- Joins the fixed head of a stage robot to its chest; the head does not turn.
- Datum: top face of the chest's upper plate, on the column axis; z up.
- Plate: 30 mm hole, and four M4 threads on a 23.5 mm radius, at 45 degrees to the robot's axes.
- Head frame: seats at z = 75 on a 5 mm floor with a 22 mm hole. A round recess of 36.6 mm reaches 4 mm down over the post. Four M3 screws come from above on a 14.5 mm radius, also at 45 degrees.
- One 3.5 mm lead and two pairs of 1.2 mm wires pass up the middle.
- Resistors on the plate leave a radius of 34 mm free.
- Load: a 30 N push at the crown, at z = 226.
- Ten a year.

Everything here is round about one axis, so I turn the post from 6061-T6 bar and drill two circles of four holes.

Strength settles nothing: 30 N x 0.226 m = 6.8 Nm, and a 36 mm tube with a 22 mm bore has a section modulus of 3,940 mm³, so the stress stays under 2 MPa. The screws set the wall. At 7 mm it has its middle on the 14.5 mm radius and leaves 2 mm of metal on each side of an M3 thread. The bore continues the frame's hole and has ample room for the wires.

The foot is a flange 58 mm across and 5 mm thick. On the 23.5 mm radius an M4 cap head clears the tube by 2 mm. A spigot of 29.96 mm drops 3 mm into the plate's hole and centres the post, so its screws only clamp. The post is anodised black.

CAD program (build123d, mm):

```python
"""Neck post."""

from build123d import *

PITCH = {3: 0.5, 4: 0.7, 5: 0.8, 6: 1, 8: 1.25}
CLEAR = {3: 3.4, 4: 4.5, 5: 5.5, 6: 6.6, 8: 9}
HEAD_ROOM = {3: 6.2, 4: 8, 5: 10, 6: 11}
LEAD = 0.5  # lead-in chamfer
PLAY = 0.04  # comes off the spigot's diameter
TOP_Z = 50
TOP_T = 10
NECK_D, NECK_BORE, NECK_FLANGE, NECK_LENGTH, NECK_SCREW_R, NECK_TOP_R = 36, 22, 58, 75, 23.5, 14.5


def circle(place, r, angles, z=0):
    return [place * Rot(0, 0, a) * Pos(r, 0, z) for a in angles]


def seen_from(origin, places):
    return [origin.inverse() * p for p in places]


def rounds(places, d, start, end, mode=Mode.ADD):
    with Locations(*[p * Pos(0, 0, (start + end) / 2) for p in places]):
        Cylinder(d / 2, abs(end - start), mode=mode)


def holes(places, d, start, end):
    rounds(places, d, start, end, Mode.SUBTRACT)


def clearance(places, m, grip, sunk=0):
    holes(places, CLEAR[m], 0, -grip)
    if sunk:
        holes(places, HEAD_ROOM[m], 0, sunk)


def tapped(places, m, grip, depth):
    """A blind thread that begins one grip under the head, with its core hole beyond."""
    holes(places, m, -grip, -grip - depth)
    holes(places, m - PITCH[m], -grip, -grip - depth - 2 * PITCH[m])


def turned(profile, mode=Mode.ADD):
    with BuildSketch(Plane.XZ) as sketch:
        Polygon(*profile, align=None)
    revolve(sketch.sketch, Axis.Z, mode=mode)


NECK_SCREWS = circle(Pos(0, 0, TOP_Z + TOP_T), NECK_SCREW_R, range(45, 360, 90), 5)
NECK_PROFILE = [(NECK_BORE / 2, -3), (NECK_D / 2 - 3.5, -3), (NECK_D / 2 - 3 - PLAY / 2, -2.5), (NECK_D / 2 - 3 - PLAY / 2, 0), (NECK_FLANGE / 2, 0), (NECK_FLANGE / 2, 5),
                (NECK_D / 2, 5), (NECK_D / 2, NECK_LENGTH - LEAD), (NECK_D / 2 - LEAD, NECK_LENGTH), (NECK_BORE / 2, NECK_LENGTH)]
NECK_TOP_SCREWS = circle(Pos(0, 0, NECK_LENGTH + 5), NECK_TOP_R, range(45, 360, 90))

with BuildPart() as p:
    turned(NECK_PROFILE)
    clearance(seen_from(Pos(0, 0, TOP_Z + TOP_T), NECK_SCREWS), 4, 5)
    tapped(NECK_TOP_SCREWS, 3, 5, 8)

result = p.part
```
